Between a robot's tool flange and a vacuum gripper's frame we need a spacer that also passes the air.

Above, the flange has a 31.5 mm H7 recess, 6 mm deep. A rubber bush in its floor stands 1.8 mm proud and wants 0.8 mm of squeeze. On a 50 mm circle there are M6 threads, 11 mm deep, at 45°, 135°, 225° and 315°, and a 6 mm pin hole at 0°, of which the pin uses 9 mm. Below lies the frame, flat, with an 8.8 mm air hole in its middle. A 10 x 1.5 mm O-ring seals that joint.

The gripper's own M6 x 40 screws clamp everything. Their heads sit 10.55 mm below the frame's upper face, and they need at least 9 mm of thread. The load is 25 kg, with up to 105 N m of twist. Air is at 6 bar. 120 a year.

The screws set the thickness. Of their 40 mm, 10.55 lie in the frame. With a 20 mm spacer 9.45 mm reach the flange's threads: enough grip, and short of the bottom at 11.

It is a disc, turned from 6061-T6 and then drilled. The spigot is 31.42 mm across, so it slides into the recess, and 5 mm long. That leaves 1 mm above the recess's floor, which squeezes the bush by the 0.8 mm asked for. An 8.8 mm hole takes the air straight through, and a seat 13 mm wide and 1.15 mm deep holds the O-ring below.

The 6 mm pin hole is reamed right through, so a 28 mm dowel keeps 19 mm in the spacer and stays there when the gripper comes off. The disc is 80 mm across, which leaves 11.7 mm of metal outside the screw holes.

The part in FreeCAD (millimetres):

```python
"""Gripper adapter. z = 0 is the face that meets the flange, and z points down to the frame, so the spigot lies at negative z."""

import math
import FreeCAD as App
import Part
from FreeCAD import Vector

CLEAR = {3: 3.4, 4: 4.5, 5: 5.5, 6: 6.6, 8: 9, 10: 11, 12: 13.5, 16: 17.5}
LEAD_IN = 0.5
FLANGE_RECESS_D = 31.5
FLANGE_PCD = 50
FLANGE_PIN_D = 6
FLANGE_PASSAGE_D = 8.8
ADAPTER_D = 80
ADAPTER_H = 20
ADAPTER_SPIGOT = 5
PORT_SEAT = (13, 1.15)


def circle_of(d, count, start=0):
    angles = [math.radians(start + 360 * k / count) for k in range(count)]
    return [(d / 2 * math.cos(a), d / 2 * math.sin(a)) for a in angles]


def chamfered(points):
    """An outline of (r, z) points; a third number breaks that corner."""
    out = []
    for before, (r, z, *size), after in zip(points[-1:] + points, points, points[1:] + points[:1]):
        if size:
            for p in (before, after):
                f = size[0] / math.dist(p[:2], (r, z))
                out.append((r + (p[0] - r) * f, z + (p[1] - z) * f))
        else:
            out.append((r, z))
    return out


def half_section(points):
    corners = [Vector(r, 0, z) for r, z in chamfered(points)]
    return Part.Face(Part.makePolygon(corners + corners[:1]))


def rod(d, z0, z1, at=(0, 0)):
    return Part.makeCylinder(d / 2, abs(z1 - z0), Vector(*at, min(z0, z1)))


def holes(points, d, z0, z1):
    return [rod(d, z0, z1, p) for p in points]


PIN_HOLE, *FLANGE_THREADS = circle_of(FLANGE_PCD, 8)
TOOL_SCREWS = FLANGE_THREADS[::2]


def adapter_profile():
    spigot = FLANGE_RECESS_D / 2 - 0.04  # ISO 9409-1 recess
    return [
        (FLANGE_PASSAGE_D / 2, -ADAPTER_SPIGOT),
        (spigot, -ADAPTER_SPIGOT, LEAD_IN),
        (spigot, 0),
        (ADAPTER_D / 2, 0, 1),
        (ADAPTER_D / 2, ADAPTER_H, 0.5),
        (FLANGE_PASSAGE_D / 2, ADAPTER_H),
    ]


adapter = half_section(adapter_profile()).revolve(Vector(0, 0, 0), Vector(0, 0, 1), 360)
adapter = adapter.cut([
    *holes(TOOL_SCREWS, CLEAR[6], 0, ADAPTER_H),
    *holes([PIN_HOLE], FLANGE_PIN_D, 0, ADAPTER_H),
    rod(PORT_SEAT[0], ADAPTER_H - PORT_SEAT[1], ADAPTER_H),
])

result = adapter
Part.show(result)
```
